Needed: 6,000 a year, half of them with an entry for a mains cord.

- Closes one end of a channel-shaped steel case, and carries the bracket from which the case hangs.
- Datum: outer face x = 0, inside toward -x; y = 0 at the case's open front; z = 0 at mid-height.
- Case: 57.6 mm high inside, back's inner face at y = 68.8, inside bend radius 1.2 mm.
- Front panel: ends 1.8 mm inside the outer face; its lips lie along the case's top and bottom back to y = 14.
- Bracket: two M4 screws from outside at y = 40, z = ±22.
- Cord entry: M20 gland at y = 40, z = 0, in a 20.5 mm hole, with a locknut 26 mm across flats inside.
- Loads: 100 N outward on the gland; 50 N across the bracket, acting 30 mm outside the wall, or 93 N the other way, close to the wall.
- The case needs a continuous earth path.

The wall has to join the case firmly and still offer flat sheet for the bracket's nuts. I use the case's own 1.2 mm galvanised steel, laser cut, with four 14 mm flanges that are spot-welded to its top and bottom. The welds carry the earth as well, and the cord's 100 N comes to 25 N a flange.

The flanges start at y = 15.2, behind the front panel's lips, and end at 67.6, where the case's own bend begins. Between them a 14 mm tongue stays flat, out to 57 mm across. There the 5.4 mm holes for M4 clinch nuts have 3.8 mm of sheet beyond them. With a flange running past, the bend would start 1.7 mm from the hole and less than 0.5 mm from the nut's rim. Reliefs 1.2 mm wide part the tongue from the flanges. Half of the walls get the 20.5 mm gland hole; the rest of the blank is the same.

CAD program (FreeCAD, mm):

```python
"""End wall. Its outer face lies at x = 0, its flanges point to -x."""

import math

import FreeCAD as App
import Part
from FreeCAD import Vector

HEIGHT = 60
DEPTH = 70
T, R, GAP, SEAM = 1.2, 1.2, 0.2, 0.6  # sheet, inside bend radius, play a side, and at the panels' ends
HALF = HEIGHT / 2
INSIDE = HALF - T
LIP = 14  # lips of the panels and flanges of the end walls
RELIEF, RELIEF_FROM = T, INSIDE - T - R - T / 2  # beside the end walls' flanges
NUT_HOLE = 5.4
AXIS_Y = 40
BOLT_R = 22
GLAND_HOLE = 20.5
TONGUE = 14  # the end walls stay flat round their clinch nuts, between the flanges


def wall_plate(gland):
    def strip(start, width, height):
        return Part.makeBox(T, width, height, Vector(-T, start, -height / 2))

    def hole(diameter, z):
        return Part.makeCylinder(diameter / 2, 3 * T, Vector(-2 * T, AXIS_Y, z), Vector(1, 0, 0))

    plate = strip(0, DEPTH - T - GAP, 2 * RELIEF_FROM).multiFuse([
        strip(0, LIP, 2 * INSIDE - SEAM),
        strip(AXIS_Y - TONGUE / 2, TONGUE, 2 * INSIDE - SEAM),
    ])
    for z in (-BOLT_R, BOLT_R):
        plate = plate.cut(hole(NUT_HOLE, z))
    if gland:
        plate = plate.cut(hole(GLAND_HOLE, 0))  # M20 x 1.5, EN 62444
    return plate


def bent_flange(start, end):
    """Bent strip from y = start to y = end, on the +z side."""
    bend = INSIDE - T - R  # where the bend begins

    def point(x, z):
        return Vector(x, start, z)

    def on_bend(radius):
        offset = radius * math.sqrt(0.5)
        return point(-T - R + offset, bend + offset)

    profile = Part.Wire([
        Part.LineSegment(point(0, RELIEF_FROM), point(0, bend)).toShape(),
        Part.Arc(point(0, bend), on_bend(R + T), point(-T - R, INSIDE)).toShape(),
        Part.LineSegment(point(-T - R, INSIDE), point(-LIP, INSIDE)).toShape(),
        Part.LineSegment(point(-LIP, INSIDE), point(-LIP, INSIDE - T)).toShape(),
        Part.LineSegment(point(-LIP, INSIDE - T), point(-T - R, INSIDE - T)).toShape(),
        Part.Arc(point(-T - R, INSIDE - T), on_bend(R), point(-T, bend)).toShape(),
        Part.LineSegment(point(-T, bend), point(-T, RELIEF_FROM)).toShape(),
        Part.LineSegment(point(-T, RELIEF_FROM), point(0, RELIEF_FROM)).toShape(),
    ])
    return Part.Face(profile).extrude(Vector(0, end - start, 0))


FLANGES = [(LIP + RELIEF, AXIS_Y - TONGUE / 2 - RELIEF), (AXIS_Y + TONGUE / 2 + RELIEF, DEPTH - T - R)]
gland = False

wall = wall_plate(gland)
for start, end in FLANGES:
    flange = bent_flange(start, end)
    wall = wall.multiFuse([flange, flange.mirror(Vector(0, 0, 0), Vector(0, 0, 1))])

result = wall.removeSplitter()
Part.show(result)
```
